A parcel hanger has a jaw that springs open on the ground. In flight, docked under the aircraft, it must not open. We want a loose part inside the hanger that blocks it there and nowhere else. The datum is the jaw's pivot.

- The jaw's shoulder, 16 mm beside the pivot, is 1.5 mm up when shut. It rises 7.8 mm as the jaw opens.
- A straight way, 3.6 mm wide, leads up through the hanger from 12 to 109 mm. Below 12 mm it opens into the jaw's slot, 5.6 mm wide.
- When docked, a flat face lies 112 mm up. Undocked, the way is open above.

The jaw's spring pushes up with about 1 N, and must not be hindered on the ground. The part must fall back by itself in rain, and can't be lost. 60 a year.

From the shut shoulder to the dock's face is 110.5 mm. A rod 110 mm long leaves 0.5 mm, so the docked jaw can barely stir. Undocked, the rod simply rides up with the shoulder.

It is 3 mm stainless wire, 0.6 mm loose in its way, so that it drops back when wet and doesn't rust fast. It weighs about 6 g. On its 16 mm lever that holds the jaw with only 1 N mm, against about 18 N mm from the spring.

The lower end has a head, 5 mm across and 1.5 mm high. It fits the 5.6 mm slot but not the way above, so the rod can't leave through the top. It can still rise 9 mm, more than the 7.8 mm needed. The wire is cut to length and headed on the wire-forming machine.

The model, in CadQuery:

```python
"""Lock rod. Stands on the jaw's shoulder, and must rise for the jaw to open.

z = 0 is the rod's lower end, 1.5 mm above the jaw's pivot and 16 mm beside it.
HANGER_TOP and JAW_Z are heights above the ground, with the aircraft parked and the hanger docked.
"""

import cadquery as cq

HANGER_TOP = 484
BUFFER_T = 3
JAW_Z = 375
JAW_SHOULDER = 1.5
LOCK_ROD_D = 3
LOCK_ROD_HEAD = (5, 1.5)
LOCK_ROD_PLAY = 0.5

LOCK_ROD_Z = JAW_Z + JAW_SHOULDER
LOCK_ROD_L = HANGER_TOP + BUFFER_T - LOCK_ROD_PLAY - LOCK_ROD_Z

head, high = LOCK_ROD_HEAD
result = (
    cq.Workplane("XY")
    .circle(head / 2)
    .extrude(high)
    .faces(">Z")
    .workplane()
    .circle(LOCK_ROD_D / 2)
    .extrude(LOCK_ROD_L - high)
)
```
